This tube is the wall of a double-acting air cylinder that drives a vacuum valve. Heights are from the face of the cylinder base on which it stands.

- Base: a 159.9 mm spigot, 11 mm high, with an O-ring at 4 to 8 mm.
- Foot: a 304 ring round the tube's lower end, 168 mm bore, 170 mm outside at its top, 19.5 mm high.
- Cap: 304, 170 mm across, resting on the tube's end at 210 mm. Its 159.9 mm spigot reaches down to 198 mm.
- Piston: for a 160 mm bore. Seal and wear band work between 19 and 175 mm; when open, its rim reaches 178 mm.
- Air boss: 304, 21.7 mm across, 135° round from the side port. It must feed the room above the piston in every position.

Before they enter, the seals measure up to 161.8 mm across. Air is at 4 to 6 bar, the temperature up to 70 °C, and the life 80,000 cycles. We make 120 a year.

Foot, cap and boss are 304, so the tube is 304 too and is welded to them. It is turned and bored, then honed to 160 H8 at Ra 0.4 once foot and boss are on. This removes the distortion from those welds.

The outside is 170 mm, level with foot and cap. At the bottom it steps down to 167.7 mm for 19.5 mm, so the foot slips on and meets a shoulder with both lower faces flush. The wall there is 3.85 mm, the thinnest under pressure: 0.6 × 160 / (2 × 3.85) = 12 MPa.

The bore opens to 162 mm at its mouth, over 3 mm of length. This is wider than the free seals, so they are squeezed in gradually and not cut.

The air hole is 6 mm wide at a height of 184 mm. It lies above the open piston's rim and below the cap's spigot, and no seal ever crosses it. A flat seat 1 mm deep locates the boss.

The model, in FreeCAD:

```python
"""Cylinder tube."""

import FreeCAD as App
import Part
from FreeCAD import Vector

WELD_PLAY = 0.3
LEAD_L, LEAD = 3, 1  # lead-in that a seal passes: length, rise
BOSS_AT = 135
AIR_D = 6
AIR_SPOT = 1
CYL_D = 170
CYL_L = 210
CYL_BORE = 160
CYL_STEP_D = 168
FOOT_H = 19.5
BOSS_D = 22
BOSS_Z = 184


def turned(section):
    """Revolves a half section of (diameter, z) about the Z axis."""
    points = [Vector(d / 2, 0, z) for d, z in section]
    half = Part.Face(Part.makePolygon(points + points[:1]))
    return half.revolve(Vector(0, 0, 0), Vector(0, 0, 1), 360)


def radial(radius, z, bearing):
    """A place on a round wall, its Z axis pointing outward."""
    turn = App.Placement(Vector(0, 0, 0), App.Rotation(Vector(0, 0, 1), bearing))
    return turn * App.Placement(Vector(radius, 0, z), App.Rotation(Vector(0, 1, 0), 90))


BOSS_SEAT = radial(CYL_D / 2 - AIR_SPOT, BOSS_Z, BOSS_AT)

tube = turned([
    (CYL_BORE + 2 * LEAD, 0),
    (CYL_STEP_D - WELD_PLAY, 0),
    (CYL_STEP_D - WELD_PLAY, FOOT_H),
    (CYL_D, FOOT_H),
    (CYL_D, CYL_L),
    (CYL_BORE, CYL_L),
    (CYL_BORE, LEAD_L),
])

# the port that shuts the valve
spot = Part.makeCylinder(BOSS_D / 2, 2 * AIR_SPOT)
tube = tube.cut(spot.transformed(BOSS_SEAT.toMatrix()))
depth = CYL_D - CYL_BORE
hole = Part.makeCylinder(AIR_D / 2, depth, Vector(0, 0, -depth))
tube = tube.cut(hole.transformed(BOSS_SEAT.toMatrix()))

result = tube
Part.show(result)
```
